A round stick holds up the lid of our miniature piano. It is in full view and should look turned, with a few beads low down, and as slender as you dare.

Its foot stands in a socket 4.4 mm across and 3.5 mm deep. Its tip goes into a seat 2.6 mm across and 3 mm deep under the lid. Both lie on one axis, and their floors are 64.4 mm apart. The assembler can't see a mark on it, so it shouldn't matter how it is turned.

Pressing on the lid loads it with 11.5 N along its length. People will also catch it with a finger while dusting: allow 10 N across the middle, with both ends glued. It mustn't snap. Sixty a year.

Not snapping rules out brittle printing resin at this thickness. Sintered nylon (PA12) bends first, and needs neither tools nor supports. The stick lies in the powder, so that its layers run along it.

It is a plain solid of revolution, 64.4 mm long, 4 mm across at the foot and 2.2 mm at the tip, so it fits whichever way it is turned. The beads sit in the lower 27 mm, where the stick is thickest.

Along its length, even at tip diameter throughout, it buckles only at 4π² × 1700 × 1.15/58² = 23 N, twice the load. Across the middle, 10 N gives about 31 MPa there. With the push nearer the tip I estimate about 50 MPa there, which is roughly where PA12 yields. It may keep a slight bend, and that needs a test. A slightly thicker tip would help, at some cost in slenderness.

CAD program (FreeCAD, mm):

```python
"""Prop. Straight and round, so that it fits whichever way it is turned."""

from math import cos, radians, sin
import FreeCAD as App
import Part
from FreeCAD import Vector

CASE_H = 33
HALF_W = 54
DECK_TOP = 24
BAR_H = 4
LID_ANGLE = 35
LID_LAND = 1.2
PROP_Y = -47
PROP_LEAN = 37.5
PROP_BASE_R = 2
PROP_TIP_R = 1.1
PROP_SEAT = 3
PROP_TURNING = [
    (PROP_BASE_R, 0), (PROP_BASE_R, 10.6), ((2.3, 11.3), (1.8, 12)), ((2.2, 14.2), (1.7, 16.2)),
    ((2.4, 17.2), (1.6, 18.2)), (1.6, 21.6), ((2, 22.8), (1.6, 24)), (1.9, 24.4), (1.9, 27), (1.5, 27.4)]
BAR_TOP = DECK_TOP + BAR_H
LID_Y = HALF_W - LID_LAND
PROP_TO_LID = (CASE_H - BAR_TOP) * cos(radians(LID_ANGLE)) + (LID_Y - PROP_Y) * sin(radians(LID_ANGLE))
PROP_L = PROP_TO_LID / cos(radians(PROP_LEAN - LID_ANGLE)) + PROP_SEAT
outline = [*PROP_TURNING, (PROP_TIP_R, PROP_L - PROP_SEAT - PROP_TIP_R), (PROP_TIP_R, PROP_L)]

profile = []
foot = Vector(0, 0, outline[0][1])
start = foot
for step in [*outline, (0, PROP_L)]:
    if isinstance(step[0], tuple):
        middle, end = [Vector(r, 0, z) for r, z in step]
        profile.append(Part.Arc(start, middle, end).toShape())
    else:
        end = Vector(step[0], 0, step[1])
        profile.append(Part.LineSegment(start, end).toShape())
    start = end
profile.append(Part.LineSegment(start, foot).toShape())

result = Part.Face(Part.Wire(profile)).revolve(Vector(0, 0, 0), Vector(0, 0, 1), 360)
Part.show(result)
```
